- What it joins: the square steel tube in a robot's neck, to two folded steel legs in its base.
- Datum: middle of the joint plane, y up its slope.
- The tube is 15 x 15 mm. It crosses the plane 52.5° away from the plane's normal, tilted toward +y, with its axis at y −5.4 on the part's underside.
- The legs lie against the underside. Their M4 screws come up at x ±12.5, y ±23, and nuts can't be reached.
- A lamp lead comes through at y −28, in a bought grommet made for an 11 mm hole.
- Worst load: the robot is lifted by its head, 55 N acting up to 165 mm to one side along y.
- Room: 48 x 90 mm with 12 mm corners, inside the neck's skin.
- Indoor air; 3,000 a year.

The tube has to be welded on and the screws need threads, so I use a flat plate of S235, 4 mm thick. That gives an M4 screw between five and six turns of thread and does away with nuts. The outline is laser-cut, 40 x 78 mm with 9 mm corners, to stay inside the neck's skin. The plate is then tapped and tumbled, and is zinc plated once the tube is welded on.

The tube cuts the plate at a slant, so its slot is much longer than the tube is deep: 15 / cos 52.5° + 4 x tan 52.5° = 29.9 mm. I make it 30.8 x 15.5 mm, which leaves just enough play to slide the tube in before welding.

The lift gives 55 N x 165 mm = 9.1 N m. Over screw rows 46 mm apart that is 99 N a screw, plus 14 N of direct pull, which is little for M4. The grommet's 11 mm hole leaves a 4.5 mm web to the slot.

The part in FreeCAD (millimetres):

```python
"""Spine foot."""

import FreeCAD as App
import Part
from FreeCAD import Vector

PLATE_T = 4
SPINE = 15
SPINE_SLOT = SPINE + 0.5
FOOT_W, FOOT_L, FOOT_R, FOOT_SLOT, LAMP_WAY = 40, 78, 9, (-18, 12.8), -28  # y runs up the slope of the joint plane
GROMMET_HOLE = 11
FOOT_SCREWS = [(x, y) for x in (12.5, -12.5) for y in (23, -23)]

plate = Part.makeBox(FOOT_W, FOOT_L, PLATE_T, Vector(-FOOT_W / 2, -FOOT_L / 2, 0))
corners = [e for e in plate.Edges if abs(e.CenterOfMass.z - PLATE_T / 2) < 1e-6]
plate = plate.makeFillet(FOOT_R, corners)

cuts = [
    Part.makeBox(SPINE_SLOT, FOOT_SLOT[1] - FOOT_SLOT[0], PLATE_T, Vector(-SPINE_SLOT / 2, FOOT_SLOT[0], 0)),
    Part.makeCylinder(GROMMET_HOLE / 2, PLATE_T, Vector(0, LAMP_WAY, 0)),
]
for x, y in FOOT_SCREWS:
    cuts.append(Part.makeCylinder(2, PLATE_T, Vector(x, y, 0)))  # M4

result = plate.cut(cuts)
Part.show(result)
```
